Design the pinion that drives a welding robot's waist. It sits on a servo motor's shaft, 22 mm in diameter and 55 long with a 6 mm key, and meshes with a straight-toothed wheel of module 2 and 78 teeth at 100 mm centre distance. Measured from the motor's face, the wheel's teeth lie from 31 to 49 mm. The pinion turns both ways at up to 3300 rpm and passes 9 N m at peak, with little play, in grease. It runs in a 56 mm bore that is open toward the wheel. We need 300 a year.

The centre distance settles the teeth: 2 × 100 / 2 − 78 = 22. At 9 N m the tooth force is 9 / 0.022 = 410 N, which bends the teeth little. Wear from constant reversing matters more, so the gear is 16MnCr5, turned, hobbed and case-hardened, with the bore ground afterwards to run true.

The teeth are 24 mm long and overlap the wheel by 3 mm at each end, so the axial position need not be exact. The tip circle of 48 mm leaves 4 mm in the bore.

A 38 mm hub carries an M5 set screw a quarter turn from the keyway. It is just under the 39 mm root circle, so the hob runs out over it freely. Between keyway and tooth root 5.4 mm of steel remains. The whole is 38 mm long and fits on the shaft.

The part in FreeCAD (millimetres):

```python
"""Pinion of the waist, J1. z = 0 is its toothed end, 52 mm from the motor's face; z runs toward the motor, so the hub is on the motor's side."""

import math
import FreeCAD as App
import Part
from FreeCAD import Vector


def polar(radius, angle):
    return radius * math.cos(math.radians(angle)), radius * math.sin(math.radians(angle))


SERVO_1500_SHAFT, SERVO_1500_KEY = 22, 6
J1_PINION = (2, 22, 0.08)  # module, teeth, backlash
J1_PINION_FACE, J1_PINION_L, J1_PINION_HUB = 24, 38, 38
J1_PINION_TIP = J1_PINION[0] * (J1_PINION[1] + 2) / 2
J1_PINION_BLANK = [(SERVO_1500_SHAFT / 2, 0, 0.5), (J1_PINION_TIP, 0, 1), (J1_PINION_TIP, J1_PINION_FACE, 1), (J1_PINION_HUB / 2, J1_PINION_FACE),
                   (J1_PINION_HUB / 2, J1_PINION_L, 0.5), (SERVO_1500_SHAFT / 2, J1_PINION_L, 0.5)]
J1_KEYWAY = (SERVO_1500_KEY, SERVO_1500_SHAFT / 2 + 2.8)  # DIN 6885: width, reach from the axis
J1_PINION_TAP = (31, 5, 9)  # z, diameter, depth


def chamfered(profile):
    points = []
    for k, corner in enumerate(profile):
        sides = (profile[k - 1], profile[(k + 1) % len(profile)]) if len(corner) > 2 else ()
        points += [tuple(c + (s - c) * corner[2] / math.dist(side[:2], corner[:2]) for c, s in zip(corner[:2], side)) for side in sides] or [corner]
    return points


def turned(profile):
    """The solid that a (radius, z, chamfer) section sweeps round z."""
    points = [Vector(r, 0, z) for r, z in chamfered(profile)]
    return Part.Face(Part.makePolygon(points + points[:1])).revolve(Vector(0, 0, 0), Vector(0, 0, 1), 360)


def tooth_gaps(gear, z0, z1):
    """The gaps of a 20 degree involute gear, with a tooth on +x."""
    module, teeth, backlash = gear
    pitch_r = module * teeth / 2
    base_r, root_r, tip_r = pitch_r * math.cos(math.radians(20)), pitch_r - 1.25 * module, pitch_r + 1.1 * module

    def involute(r):
        return math.tan(math.acos(base_r / r)) - math.acos(base_r / r)

    def half(r):
        return math.degrees((math.pi * module + 2 * backlash) / (4 * pitch_r) - involute(pitch_r) + involute(max(r, base_r)))

    right, left = [[Vector(*polar(r, side * half(r)), z0) for r in (root_r, base_r, (base_r + tip_r) / 2, tip_r)] for side in (-1, 1)]
    edges = [
        Part.makeLine(right[0], right[1]),
        Part.Arc(right[1], right[2], right[3]).toShape(),
        Part.makeLine(right[3], left[3]),
        Part.Arc(left[3], left[2], left[1]).toShape(),
        Part.makeLine(left[1], left[0]),
        Part.makeLine(left[0], right[0]),
    ]
    gap = Part.Face(Part.Wire(edges)).extrude(Vector(0, 0, z1 - z0))
    return [gap.rotated(Vector(0, 0, 0), Vector(0, 0, 1), (k + 0.5) * 360 / teeth) for k in range(teeth)]


def keyway(width, reach, length):
    return Part.makeBox(reach, width, length, Vector(0, -width / 2, 0))


def tapped_hole(z, d, depth):
    """A through hole from the hub's +y side into the bore."""
    return Part.makeCylinder(d / 2, depth + 2.5, Vector(0, J1_PINION_HUB / 2 + 1, z), Vector(0, -1, 0))


part = turned(J1_PINION_BLANK)
part = part.cut(tooth_gaps(J1_PINION, 0, J1_PINION_FACE))
part = part.cut(keyway(*J1_KEYWAY, J1_PINION_L))
part = part.cut(tapped_hole(*J1_PINION_TAP))

result = part
Part.show(result)
```
